Under an exoskeleton's calf cuff, a coil spring stands round a 25.4 mm tube and rests on a clamp fixed to that tube. We need the piece between clamp and spring, five a year. It should keep the spring centred and off the tube, and stop the cuff before the coils close. The spring is 33.5 mm outside and 28.9 mm inside, 36 mm long when the cuff is at rest, and solid at about 14 mm; at 2 N/mm from a free length of 55 mm it pushes with up to 68 N. The cuff may sink 15 mm from rest and lands with a plastic ring of 25.7 mm bore and 35 mm outside.

One flanged sleeve does all of it, turned and parted from 6061 bar. The flange is 2 mm thick and as wide as the spring, 33.5 mm, so the whole end coil is supported; the flange carries its load inward to the clamp's narrow band.

The nose is 28 mm outside, which leaves 0.45 mm to the coils all round, and 25.5 mm inside, an easy slide on the tube. That gives a wall of 1.25 mm, thin but backed by the tube.

Its length sets the stop: 36 − 15 = 21 mm above the flange. The cuff's plastic ring then lands on the end of the nose with the spring still 7 mm from solid, so the coils are never hammered shut.

The part in CadQuery (millimetres):

```python
"""Lower spring guide."""

import cadquery as cq

OUTER_D = 25.4
SHANK_SLIDE = 15
COIL_D = 33.5
LOWER_COIL = (36, 55, 2.3, 4)
SLEEVE_D, SLEEVE_FLANGE = 28, 2

flange = COIL_D
reach = LOWER_COIL[0] - SHANK_SLIDE

bore = OUTER_D / 2 + 0.05

result = (
    cq.Workplane("XY", origin=(0, 0, -SLEEVE_FLANGE))
    .circle(flange / 2)
    .extrude(SLEEVE_FLANGE)
    .faces(">Z")
    .workplane()
    .circle(SLEEVE_D / 2)
    .extrude(reach)
    .faces(">Z")
    .workplane()
    .hole(2 * bore)
    .faces("<Z")
    .edges()
    .chamfer(0.3)
    .faces(">Z")
    .edges()
    .chamfer(0.2)
)
```
